- Sets the air gap between the first two glasses of a camera lens, which are clamped together from the front. Axial sizes run forward from the centre of the second glass's front face.
- Second glass: 26 mm across, front face bulging forward with 19.7 mm radius.
- First glass: 31.5 mm across. Its rear face is hollow, 100 mm radius over 30 mm, with its centre at +0.2 mm. Outside that is a flat land with a 0.2 mm bevel at the rim.
- Housing bore: 31.56 mm. A metal cell 31.5 mm across ends at -4.8 mm and must not be touched.
- The beam fills 30 mm at the first glass and narrows toward the second.
- Stray light must not reflect into the picture; 6,000 a year.

The gap on the axis is only 0.2 mm, but the faces curve apart toward the rim, so there is room for a ring there.

It touches the second glass at 12.3 mm radius, where the face has dropped 4.31 mm. The first glass's land lies at 0.2 - 1.13 = -0.93 mm. The ring is therefore 3.38 mm long. Its rear face stops about 0.5 mm short of the cell, so the clamp acts through glass and spacer only.

The outside is 31.5 mm, 0.03 mm clear of the housing all round. The bore is a cone from 24.6 mm at the back to 30 mm at the front, which follows the beam and leaves a 0.75 mm wide front edge, which bears on the land up to the glass's bevel.

I turn it from aluminium 6061-T6, grind the rear face to length and anodise it black against reflections.

The part in CadQuery (millimetres):

```python
"""Front spacer. z runs forward; the centre of the second glass's front face, the brief's datum, lies at z = 33.8."""

from math import sqrt
import cadquery as cq

EDGE = 0.2  # chamfer
GLASS = {"front": (29.1, 100, 4.4, 15.75, 15),  # n 1.72
         "second": (19.7, 32.9, 4.6, 13, 11.2),  # n 1.72
         "third": (40, 12.5, 2, 12, 9),  # n 1.70
         "doublet": (-14.9, -22.5, 5.2, 10.5, 8.6),  # n 1.63 and 1.72, cemented on a flat and bought as one
         "rear": (0, -29.8, 4.6, 13, 11.9)}  # n 1.72
VERTEX = {"front": 34, "second": 29.2, "third": 25.6, "doublet": 7.4, "rear": 2.6}  # of each rear face
SPACER_R = {"second": 12.3, "third": 11, "doublet": 9.8}  # where a spacer bears on that glass


def sag(radius, r):
    return radius * (1 - sqrt(1 - (r / radius) ** 2)) if radius else 0


def front_z(name, r):
    front, _, thick, _, clear = GLASS[name]
    return VERTEX[name] + thick - sag(front, min(r, clear) if front < 0 else r)


def rear_z(name, r):
    _, rear, _, _, clear = GLASS[name]
    return VERTEX[name] - sag(rear, min(r, clear) if rear > 0 else r)


r, bore, rim = SPACER_R["second"], GLASS["front"][4], GLASS["front"][3]
rear, front = front_z("second", r), rear_z("front", rim - EDGE)  # up to the edge of the glass's bevel
spacer = (
    cq.Workplane("XZ")
    .polyline([(r, rear), (rim, rear), (rim, front), (bore, front)])
    .close()
    .revolve(360, (0, 0, 0), (0, 1, 0))
)

result = spacer
```
